Seated on a shaft's 25 × 23 × 1 spline, this part drives six 18 mm balls, on a 55.4 mm circle, at 800 N·m in a steering joint. It swivels in a cage with a 53 mm spherical bore about the joint's centre, and the housing's ball tracks are arcs about a point 3.2 mm from that centre toward the shaft. Measured from the centre in the same direction, the shaft has a 45° cone widening from 24.8 mm across at 6.1 mm to 26 mm at 6.7 mm, and at −14.4 mm a 1.4 mm wire clip that springs to 24.4 mm outside; the part must resist a 300 N pull yet come off under a hammer blow. Build rate is 20,000 a year.

The tracks mirror the housing's: arcs about a point 3.2 mm on the far side of the centre. Each pair wedges its ball against the cage. Their pointed arch bears 40° from its ridge, so each ball presses with 800/(6 × 0.0277 × sin 40°) = 7.5 kN. That calls for a hard skin, so I use 16MnCr5, forged, milled, carburised and ground in the tracks.

The curved tracks come close to the bore near the shaft side. If the hub ran out to the lands' end at 10 mm, its entry chamfer would almost break into them. I stop the hub at 7 mm, which leaves 2 mm of steel there and about 6 mm in the middle. That chamfer also squeezes the clip on the way in and seats on the shaft's cone.

At the back the bore ends in a ramp only 18° from the face. A pull wedges the clip against it, and a blow closes the clip. I estimate a hold of 410 N at friction 0.10, to be tested in grease.

CAD program (CadQuery, mm):

```python
"""Fixed race."""

from math import acos, cos, hypot, pi, radians, sin, sqrt, tan
import cadquery as cq

BALLS, BALL_R = 6, 9
TRACK_PLAY, SPHERE_PLAY = 0.015, 0.03  # the pieces are gauged, sorted and matched with graded balls to keep these
LEAD_IN_R = 13.3  # the chamfer of a race's spline; it gathers the bar clip, closes it, and seats on the bar's collar
MODULE, FLANK, SHIFT = 1, 20, 0.8
BAR_TEETH = 23
BACKLASH = 0.02
FIXED_PITCH_R, TRACK_OFFSET = 27.7, 3.2
FIXED_ARCH = (1.04 * BALL_R, 40)  # flanks of the pointed arch, and how far from its ridge a ball touches them, in degrees
TRACK_ARC = hypot(FIXED_PITCH_R, TRACK_OFFSET)
TRACK_SPAN = (-40, 60)  # degrees about the track's centre
FIXED_RACE_R = 26.5
FIXED_RACE_Z = (-14, 10)
HUB_FACE_R, HUB_FACE_Z = 16.5, 7  # the race's hub ends short of its lands, so that a wall stays under the tracks
RAMP_ANGLE = 18  # of the bar clip's seat, from the fixed race's back face


def tip_r(teeth):
    return MODULE * (teeth / 2 + SHIFT + 0.1)


def root_r(teeth):
    return MODULE * (teeth / 2 + SHIFT - 1)


def polar(r, angle):
    return r * cos(angle), r * sin(angle)


def at_height(sphere_r, z, centre=0):
    return sqrt(sphere_r**2 - (z - centre) ** 2), z


def drawn(plane, contour):
    """A closed contour; a point's third number is the radius of the arc that leads to it."""
    sketch = cq.Workplane(plane).moveTo(*contour[0][:2])
    for point in contour[1:] + contour[:1]:
        sketch = sketch.radiusArc(point[:2], -point[2]) if len(point) == 3 else sketch.lineTo(*point)
    return sketch.close()


def revolved(contour):
    return drawn("XZ", contour).revolve(360, (0, 0, 0), (0, 1, 0))


def spline_outline(teeth, inner_r, outer_r, thicker=0):
    """Involute teeth between two radii, with a gap on +X."""
    pitch_r = MODULE * teeth / 2
    base_r = pitch_r * cos(radians(FLANK))
    curve = sqrt(((inner_r + outer_r) / 2) ** 2 - base_r**2)
    thickness = MODULE * (pi / 2 + 2 * SHIFT * tan(radians(FLANK))) + thicker
    involute = lambda r: tan(acos(base_r / r)) - acos(base_r / r)
    half = lambda r: thickness / (2 * pitch_r) + involute(pitch_r) - involute(r)
    corners = [(inner_r, -1, inner_r), (outer_r, -1, curve), (outer_r, 1, outer_r), (inner_r, 1, curve)]
    return [(*polar(r, pi * (2 * k + 1) / teeth + side * half(r)), arc) for k in range(teeth) for r, side, arc in corners]


END_R = tip_r(BAR_TEETH)
RACE_BORE_R, RACE_ROOT_R = root_r(BAR_TEETH) + 0.2, END_R + 0.2
RACE_SPLINE = spline_outline(BAR_TEETH, RACE_BORE_R, RACE_ROOT_R, BACKLASH)


def flank_centre(flank_r, contact):
    return polar(flank_r - BALL_R - TRACK_PLAY, radians(contact))


def curved_track(way):
    """A track of the fixed joint. Outer and inner ones are mirror images about the ball plane."""
    back, side = flank_centre(*FIXED_ARCH)
    flank_r = FIXED_ARCH[0]
    middle = TRACK_ARC - way * back
    ridge = sqrt(flank_r**2 - side**2)
    pivot = (0, 0, way * TRACK_OFFSET)
    return (
        cq.Workplane("XY", origin=pivot)
        .moveTo(middle - ridge, 0)
        .threePointArc((middle, side - flank_r), (middle + ridge, 0))
        .threePointArc((middle, flank_r - side), (middle - ridge, 0))
        .close()
        .revolve(TRACK_SPAN[1] - TRACK_SPAN[0], (0, 0, 0), (0, way, 0))
        .rotate(pivot, (0, way, way * TRACK_OFFSET), TRACK_SPAN[0])
    )


def race_sphere(ends, centre, race_r):
    radius = race_r - SPHERE_PLAY
    return [at_height(radius, ends[0], centre), (*at_height(radius, ends[1], centre), radius)]


def lead_in(face):
    return [(LEAD_IN_R, face), (RACE_BORE_R, face - LEAD_IN_R + RACE_BORE_R)]


FIXED_RACE = (FIXED_RACE_Z, 0, FIXED_RACE_R)
FIXED_RACE_FRONT = [(HUB_FACE_R + FIXED_RACE_Z[1] - HUB_FACE_Z, FIXED_RACE_Z[1]), (HUB_FACE_R, HUB_FACE_Z), *lead_in(HUB_FACE_Z)]
RAMP_SLOPE = tan(radians(RAMP_ANGLE))
CLIP_RAMP = [(RACE_BORE_R, FIXED_RACE_Z[0] + (RACE_ROOT_R - RACE_BORE_R) * RAMP_SLOPE), (RACE_ROOT_R, FIXED_RACE_Z[0])]

race = revolved([*race_sphere(*FIXED_RACE), *FIXED_RACE_FRONT, *CLIP_RAMP])
track = curved_track(-1)
for k in range(BALLS):
    race = race.cut(track.rotate((0, 0, 0), (0, 0, 1), k * 360 / BALLS))
race = race.cut(drawn("XY", RACE_SPLINE).extrude(FIXED_RACE_R, both=True))

result = race
```
